- Holds the end of a coil spring that presses a drive wheel to the floor. The same part should serve both ends of the spring.
- Spring: 3.5 mm wire, 40 mm outside, 33 mm inside, 167 mm free, 2.8 N/mm.
- Datum: the sheet face that the seat stands on. Each sheet has a 10.2 mm hole on the spring's axis. One sheet is 3 mm thick, the other 4 mm.
- The two sheet faces are 135 mm apart at mid-travel, and the spring must then give about 100 N.
- Motion: the gap changes by 16 mm either way, and one sheet tilts by 4.8°.
- The far side of the 3 mm sheet must stay flush.
- It must not squeak, or wear through the sheets' coating.
- 800 a year.

The force sets the flange thickness. With 2 mm at each end the spring is 131 mm long, squeezed by 36 mm, and gives 36 × 2.8 = 100 N.

I turn the seat from acetal rod. Acetal slides quietly on spring wire and doesn't scrape zinc or powder coat. The part is round all over, so no mould is needed.

The flange is 40 mm across, like the spring. At full travel the force is 52 × 2.8 = 146 N, spread over the 401 mm² ring under the coil, or 0.4 MPa.

A 32.4 mm spigot centres the coil with 0.3 mm of play all round. It stands 8 mm above the flange, and its last 2 mm taper to 29 mm, so the spring finds its place when the arm comes in at an angle.

Below, a 10.3 mm peg presses into the hole. It is 3 mm long and ends flush with the thinner sheet.

The part in build123d (millimetres):

```python
"""Spring seat."""

from build123d import *

PLATE = 3
SEAT_T = 2


def turned(profile, at=Location(), mode=Mode.ADD):
    """A profile of (diameter, z), revolved."""
    with BuildSketch(Plane(at * Plane.XZ.location)) as section:
        Polygon(*[(d / 2, z) for d, z in profile], align=None)
    revolve(section.sketch, Plane(at).location.z_axis, mode=mode)


SPRING_SEAT = [(0, -PLATE), (9.4, -PLATE), (10.3, -PLATE + 0.5), (10.3, 0), (40, 0), (40, SEAT_T), (32.4, SEAT_T), (32.4, 8), (29, 10), (0, 10)]
profile = SPRING_SEAT

with BuildPart() as piece:
    turned(profile)

result = piece.part
```
